Please design the side member of a square ground carriage for a test rocket. Four members form the square, 1,816 mm over its outer faces, and meet rigidly at 90°. Measured from the floor, the castor plates' top faces are at 116 mm and the corner plates' undersides at 146 mm; your part fills that gap.

The castors swivel 76 mm in from both outer faces at each corner, and the rocket's feet stand almost above them, so the member mainly ties the corners together. Its worst load is a person stepping on the middle: 800 N. The carriage stays on the ground, so low cost matters more than mass. It lives outdoors on dusty concrete. We need four a year.

The 30 mm gap sets the height, so I take stock square tube, 30 × 30 × 2 mm. Mild steel is cheap and welds easily, and nobody has to fly its mass.

Between castors the span is 1,816 − 2 × 76 = 1,664 mm. A step of 800 N in the middle gives 800 × 1,664 / 4 = 333 N m. With rounded corners the section modulus is about 1,810 mm³, so the stress is near 185 MPa, below the steel's 235 even if the welded corners give no help.

Both ends are sawn at 45°. The long side is 1,816 mm and the short side 1,756. The mitres close the tube ends against rain and give a weld all round. Paint follows after welding, when the whole frame can be covered at once.

The model, in FreeCAD:

```python
"""Dolly rail. It runs along z, with its middle at the origin, 131 above the floor; +y is up, and the long outer side looks toward -x."""

import math
import FreeCAD as App
import Part
from FreeCAD import Vector

DOLLY_CORNER = 1284  # from the middle of the square to each outer corner
DOLLY_SIDE = DOLLY_CORNER * math.sqrt(2)
RAIL, RAIL_WALL, RAIL_CORNER = 30, 2, 4


def rounded_bar(size, corner):
    """A square bar along z with rounded long edges, longer than the rail at both ends."""
    length = DOLLY_SIDE + 2 * RAIL
    bar = Part.makeBox(size, size, length, Vector(-size / 2, -size / 2, -length / 2))
    return bar.makeFillet(corner, [e for e in bar.Edges if e.Length > 2 * size])


tube = rounded_bar(RAIL, RAIL_CORNER).cut(
    rounded_bar(RAIL - 2 * RAIL_WALL, RAIL_CORNER - RAIL_WALL)
)

# The mitred ends cross the rail's axis at +-middle
middle = (DOLLY_SIDE - RAIL) / 2
outline = Part.makePolygon([
    Vector(-RAIL, -RAIL, -middle - RAIL),
    Vector(RAIL, -RAIL, -middle + RAIL),
    Vector(RAIL, -RAIL, middle - RAIL),
    Vector(-RAIL, -RAIL, middle + RAIL),
    Vector(-RAIL, -RAIL, -middle - RAIL),
])
mitres = Part.Face(outline).extrude(Vector(0, 2 * RAIL, 0))
rail = tube.common(mitres)

result = rail
Part.show(result)
```
